Under the deck of a mobile robot hangs a right-angle gearmotor of 3.3 kg whose shaft points up and drives a belt. This part carries it. From the shaft's axis and the gearbox's upper face: the deck's underside is 62.7 up, with 6.6 mm holes for M6 at ±69 across and ±20 along. The gearbox has a 50 mm pilot, 3 high, and four M5 threads on a 70 circle, at 45° between across and along. The pulley on its shaft is 70 across its flanges and starts 10 above the face. The belt leaves the pulley lengthwise on one side, pulls with up to 500 N about 25 above the face, and passes 39 or less from the axis. On the other side an upright bulkhead, with a window for the pulley, stands 35 from the axis. The deck's screws are put in from above, with no hand below. 100 a year.

The pulley has to run between gearbox and deck, so the hanger is a channel with its floor on the gearbox and two walls up to brims under the deck. It is cut and folded from 3.04 mm S235 and zinc plated.

The channel is open at its ends, where the belt comes out. This also puts the belt's pull in the plane of the walls, each 64 long, where they are stiffest; across them it would bend thin sheet. The walls are 98 apart outside, which leaves 11 mm beside the pulley's flanges. Their ends, 32 from the axis, stay 3 mm clear of the bulkhead.

The floor has a 50.3 hole for the pilot and four of 5.5 for the gearbox's screws, whose low heads lie under the pulley. As nobody can reach below the deck, the brims have 8.7 holes for M6 clinch nuts.

The model, in CadQuery:

```python
"""Motor hanger."""

import cadquery as cq

SKIN = 1.52
TRAY_T = 1.9
FRAME_T = 3.04
PLATE_T = 4.76
BEND_R = {SKIN: 1.5, TRAY_T: 2, FRAME_T: 4, PLATE_T: 6}
CLEAR = {3: 3.4, 4: 4.5, 5: 5.5, 6: 6.6, 8: 9, 10: 11}  # ISO 273 medium
CLINCH = {4: (5.4, 7.9, 2), 5: (6.4, 8.7, 2), 6: (8.7, 11, 4)}  # self-clinching nuts: shank, body, height
LEDGE_Z = 214
DECK_Z = LEDGE_Z - SKIN
CEILING_Z = DECK_Z - PLATE_T
SERVO_PILOT = 50
SERVO_CIRCLE = 70
GEAR_Z = 145
HANGER_X, HANGER_HOLES = 49, (69, 20)


def hat(half_width, half_length, height, brim, t):
    """A channel that stands on z = 0, with a brim turned out from each wall."""
    inner = BEND_R[t]
    back = inner + t  # from the sharp outer corner of a bend to where its radius begins
    return (
        cq.Workplane("XZ")
        .hLineTo(half_width - back)
        .tangentArcPoint((back, back))
        .vLineTo(height - back)
        .tangentArcPoint((inner, inner))
        .hLine(brim)
        .vLine(t)
        .hLine(-brim)
        .tangentArcPoint((-back, -back))
        .vLineTo(back)
        .tangentArcPoint((-inner, -inner))
        .hLineTo(0)
        .close()
        .extrude(half_length, both=True)
        .mirror("YZ", union=True)
    )


height = CEILING_Z - GEAR_Z
hole_x, hole_y = HANGER_HOLES

pilot = cq.Workplane("XY").circle((SERVO_PILOT + 0.3) / 2).extrude(10)
servo_holes = cq.Workplane("XY").polarArray(SERVO_CIRCLE / 2, 45, 360, 4).circle(CLEAR[5] / 2).extrude(10)
hanger_holes = cq.Workplane("XY").rarray(2 * hole_x, 2 * hole_y, 2, 2).circle(CLINCH[6][0] / 2).extrude(height)

result = (
    hat(HANGER_X, 32, height, 27, FRAME_T)
    .cut(pilot)
    .cut(servo_holes)
    .cut(hanger_holes)
)
```
